- This plate tows the moving end of a cable drag chain behind a welding carriage. The chain hangs under it.
- It sits between two upright cheeks of 10 mm steel, whose inner faces are 160 mm apart. They rise from the carriage, and their top edges run from y = -140 to y = 80. Datum: the chain's end pin, on the centre line.
- The chain's end bracket takes two M6 screws from below, 70 apart, at y = 50.
- A cable clamp, 150 wide and 30 deep, takes two M6 screws from below, 132 apart, at y = -110.
- Up to 2.5 m of chain and cables hangs from it at about 7 kg/m: allow 200 N.
- Thirty a year, indoors, painted.

Both fittings are screwed on from underneath, so the plate itself should hold the threads. I make it a plain rectangle of 160 by 220 mm, laser-cut from 10 mm S235, with four M6 threads. It fills the space between the cheeks' top edges and ends level with them, so it can be welded along both long sides.

The load doesn't set the thickness. With 200 N in the middle of a 160 mm span the bending moment is 8 N m, and the stress about 2 MPa. Ten millimetres gives an M6 screw ten turns of thread, which stands repeated removal when cables are changed. It is also the thickness of the cheeks, so all three pieces come from one sheet. At the clamp, 15 mm of plate remains behind its body.

The part in build123d (millimetres):

```python
"""Tow plate."""

from types import SimpleNamespace as Sizes
from build123d import *

def row(pitch, count, y=0, x=0):
    return [(x + (k - (count - 1) / 2) * pitch, y) for k in range(count)]


TRAVEL_CHAIN = Sizes(pitch=100, h=66, w=116, bend=6, fixed=6, moving=21, hinges=31, bolts=row(70, 2), y=3590)
CLEAT = Sizes(w=150, t=30, off=110, bolts=row(132, 2))  # cable clamps beyond both ends of that chain
TOW_T = 10
STEEL = "mild steel S235"
GREY = "#6c707c paint"
UP = Location()
CUT = Mode.SUBTRACT


def outline(corners, t, face=UP, mode=Mode.ADD):
    """A prism on corners (x, y), or (x, y, radius) where they are rounded."""
    with BuildSketch(Plane(face)) as sketch:
        Polygon(*[c[:2] for c in corners], align=None)
        for x, y, radius in (c for c in corners if len(c) == 3):
            fillet(sketch.vertices().sort_by_distance((x, y, 0))[0], radius)
    extrude(sketch.sketch, t, dir=Plane(face).z_dir, mode=mode)


def both_sides(half):
    """The corners of an outline that is symmetric about its y axis."""
    return [*half, *[(-c[0], *c[1:]) for c in reversed(half)]]


def disc(d, z0, z1, at=((0, 0),), face=UP, mode=Mode.ADD):
    with Locations(*[face * Pos(x, y, (z0 + z1) / 2) for x, y in at]):
        Cylinder(d / 2, abs(z1 - z0), mode=mode)


def holes(d, at=((0, 0),), face=UP, depth=None):
    if depth:
        return disc(d, -depth, 0, at, face, CUT)
    with Locations(*[face * Pos(x, y) for x, y in at]):
        Hole(d / 2)


PIECES = {}


def title(make):
    words = [w.upper().replace("X", "x") if any(c.isdigit() for c in w) else w for w in make.__name__.split("_")[1:]]
    return " ".join([words[0].capitalize(), *words[1:]])


def listed(**entry):
    def enter(make):
        PIECES[title(make)] = entry if "bought" in entry else {"folder": make.__name__[5:], **entry}
        return make
    return enter


def made(material, finish):
    return listed(material=material, finish=finish)


def chain_end_threads():
    """For the chain's end bracket, whose end pin lies 33 below the origin, and for the cable clamp beyond it. z = 0 is the plate's underside."""
    holes(6, TRAVEL_CHAIN.bolts, Pos(0, TRAVEL_CHAIN.pitch / 2))
    holes(6, CLEAT.bolts, Pos(0, -CLEAT.off))


TOW_ENDS = (-CLEAT.off - CLEAT.t, 0.8 * TRAVEL_CHAIN.pitch)


@made(STEEL, GREY)
def make_tow_plate():  # the travel chain's moving end hangs under it
    with BuildPart() as p:
        outline(both_sides([(CLEAT.w / 2 + 5, y) for y in TOW_ENDS]), TOW_T)
        chain_end_threads()
    return p.part


result = make_tow_plate()
```
